At each end of a vertical guide rail, a rubber buffer ends the travel of a film carriage; this part holds the buffer. It sits on the rail's seat, a steel bar 30 mm wide with two M8 threads on its centre line, 22 mm apart along the travel. From that centre line the buffer's axis lies 23 mm to one side and 20 mm above the seat, parallel to the rail. The buffer is 20 mm across with an M6 stud 8 mm long. The carriage's wall passes 35 mm above the seat. If the hoist runs on at full torque, the buffer is pushed with 3 kN. Upper and lower ends on both masts need 100 a year, preferably all alike.

The push acts to one side of the screws, so the holder must be a stiff block. I saw it from S235 flat, 44 x 50 x 32 mm. It is level with one edge of the seat and overhangs the other by 20 mm to reach the buffer's axis. Its height leaves 3 mm to the passing wall.

Two 9 mm holes take M8 screws, and counterbores 14 mm wide and 9 mm deep sink their heads out of the wall's way. The offset gives 3 kN x 23 mm = 69 N m. Over 22 mm between the screws that is 3.1 kN sideways on each; with the direct 1.5 kN it makes 3.5 kN, or about 95 MPa in the thread's section if friction is ignored. Acting 20 mm above the seat, the push also pulls on the screw nearer the buffer with 1.6 kN.

Both ends have an M6 thread for the buffer, 14 mm deep. The block can thus be turned round, and one part serves all four places. It is tumbled and zinc-plated.

The model, in CadQuery:

```python
"""Lift stop. Takes a buffer at either end, beside the rail."""

import cadquery as cq

SEAT_W = 30
LIFT_BUFFER = (-23, 20)
LIFT_STOP, LIFT_STOP_SCREWS, LIFT_STOP_SINK = (44, 50, 32), (-11, 11), (14, 9)
CLEARANCE = {3: 3.4, 4: 4.5, 5: 5.5, 6: 6.6, 8: 9, 10: 11, 12: 13.5, 14: 15.5, 16: 17.5, 20: 22}

length, w, h = LIFT_STOP
stop = (
    cq.Workplane("XY")
    .box(length, w, h, centered=(True, False, False))
    .translate((0, SEAT_W / 2 - w, 0))
    .faces(">Z")
    .workplane(origin=(0, 0, h))
    .pushPoints([(x, 0) for x in LIFT_STOP_SCREWS])
    .cboreHole(CLEARANCE[8], *LIFT_STOP_SINK)
)
for x in (-length / 2, length / 2):
    stop = stop.cut(
        cq.Workplane("YZ", origin=(x, *LIFT_BUFFER)).circle(6 / 2).extrude(28 / 2, both=True)
    )

result = stop
```
